Each of the two side boxes of an air shower needs a bottom that closes its suction room, carries a blower of about 9 kg and fixes the box to the base; that makes 800 a year. Taking the inner face of the box's outer skin and its mid-length as datum, the stainless shell is 998 mm long inside, and at each end of its open front a lip turns in by 87 mm, its back 216.2 mm in front of the datum. The chamber wall's back lies 242.9 mm in front, between bends that leave 812.6 mm flat. Two base rails below take M5 screws at 27.1 and 221.1 mm, each at ±240 and ±370 mm along, and have M10 anchors on the same two lines at ±305 mm that must stay reachable; the box must slide 2 mm toward or away from the chamber before it is tightened, and the blower's four M6 rubber mounts stand at 75.8 and 154.1 mm, ±140 mm along.

This floor is a closing plate, a machine bed and a sliding foot in one. A tray of 1.21 mm stainless steel, laser-cut and folded, does it without added brackets, and can be spot-welded to the stainless shell.

The edges turn up 20 mm, which gives the welds and the sealant a face to hold on. Over its full length the tray is 997.3 mm, so it enters the shell with 0.45 mm to spare at each end. A narrower tongue, 812.6 mm wide, runs on to the chamber wall and stops where the wall's bends begin.

For the sliding, the eight screw holes are slots 5.5 mm wide, with 4 mm between the centres of their ends: 2 mm each way. Four 25 mm holes stand over the anchors and are closed with rubber plugs.

The mounts screw into M6 self-clinching nuts in 8.7 mm holes, because the underside can't be reached once the box is on its base.

The model, in OpenSCAD:

```openscad
// Box floor.

$fn = 96;

SKIN = 0.91;
SHEET = 1.21;
STRAP = 1.9;
CHEEK_T = SHEET;
LONG_R = 2.5;  // inner radius of the pieces that are folded on the long brake
TRAY_PLAY = 0.45;
POST_H = 5;
PANEL_GAP = POST_H - SHEET;
CLEAR_5 = 5.5;  // ISO 273 clearance hole
CLINCH_6 = 8.7;  // hole for a self-clinching nut
WIDTH = 1290;
DEPTH = 1000;
COLUMN_W = 218;
FRAME_FACE = 32;
FRAME_D = 90;
X_OUT = WIDTH / 2;
Y_END = DEPTH / 2;
X_BOX = X_OUT - COLUMN_W;
X_JAMB = X_BOX - FRAME_FACE;
Y_WALL = Y_END - FRAME_D;
RAIL_SCREW = 28;
ANCHOR_Y = 305;
BASE_SCREW_YS = [-370, -240, 240, 370];
BOX_SHIFT = 2;  // each box slides so far either way, to let frames and roof in and close up on them
X_WALL = X_JAMB + SHEET + PANEL_GAP;
X_SKIN = X_OUT - SKIN;
Y_SKIN = Y_END - SKIN;
X_LIP = X_BOX + SKIN;
Y_TRAY = Y_SKIN - TRAY_PLAY;
FLANGE = 20;
X_FAN = 524;
CUP_T = 2;
SCROLL_W = 74;
SCROLL_FROM = CUP_T + CHEEK_T;
SCROLL_TO = SCROLL_FROM + SCROLL_W + CHEEK_T;
MOUNT_PITCH = 280;
FOOT_HOLE = 36;
GROMMET_HOLE = 25;
EPS = 0.01;

RAIL_XS = [X_JAMB + RAIL_SCREW, X_OUT - RAIL_SCREW];
FOOT_XS = [for (reach = [CUP_T, SCROLL_TO + STRAP]) X_FAN + reach - FOOT_HOLE];


// A rectangle from the origin, with that corner rounded.
module rounded_corner(width, height, r) {
    hull() {
        translate([r, r]) circle(r);
        translate([r, 0]) square([width - r, height]);
        translate([0, r]) square([width, height - r]);
    }
}

// The section of sheet t folded up at the origin; the bend's inner radius is t.
module angle(t, width, height) {
    difference() {
        rounded_corner(width, height, 2 * t);
        translate([t, t]) rounded_corner(width, height, t);
    }
}

module channel(t, width, height) {
    for (side = [0, 1])
        mirror([side, 0])
            translate([-width / 2, 0]) angle(t, width / 2 + 1, height);
}

// A hole down through the floor.
module pierce(d) {
    translate([0, 0, -EPS]) cylinder(d = d, h = SHEET + 2 * EPS);
}

// A tray that fills the shell, with a tongue that reaches the inner wall; the origin is on the outer skin.
module fold_bulkhead() {
    wall = X_WALL + SHEET - X_SKIN;
    lip = X_LIP + 1 - X_SKIN;
    bend = 2 * SHEET;
    tray_end = X_LIP + LONG_R - X_SKIN;

    translate([wall, 0, 0])
        rotate([90, 0, 0])
            linear_extrude(2 * (Y_WALL - SHEET - LONG_R), center = true)
                angle(SHEET, lip - wall + EPS, FLANGE);
    mirror([1, 0, 0])
        rotate([90, 0, 0])
            linear_extrude(2 * (Y_TRAY - bend), center = true)
                angle(SHEET, -lip, FLANGE);
    translate([tray_end, 0, 0])
        rotate([90, 0, 90])
            linear_extrude(-bend - tray_end)
                channel(SHEET, 2 * Y_TRAY, FLANGE);
}


difference() {
    fold_bulkhead();

    translate([-X_SKIN, 0, 0]) {
        // slots for the base screws
        for (x = RAIL_XS, y = BASE_SCREW_YS)
            translate([x, y, 0])
                hull()
                    for (s = [-1, 1])
                        translate([s * BOX_SHIFT, 0, 0]) pierce(CLEAR_5);

        // grommets over the anchors
        for (x = RAIL_XS, y = [-ANCHOR_Y, ANCHOR_Y])
            translate([x, y, 0]) pierce(GROMMET_HOLE);

        // clinch nuts for the fan's feet
        for (x = FOOT_XS, s = [-1, 1])
            translate([x, s * MOUNT_PITCH / 2, 0]) pierce(CLINCH_6);
    }
}
```
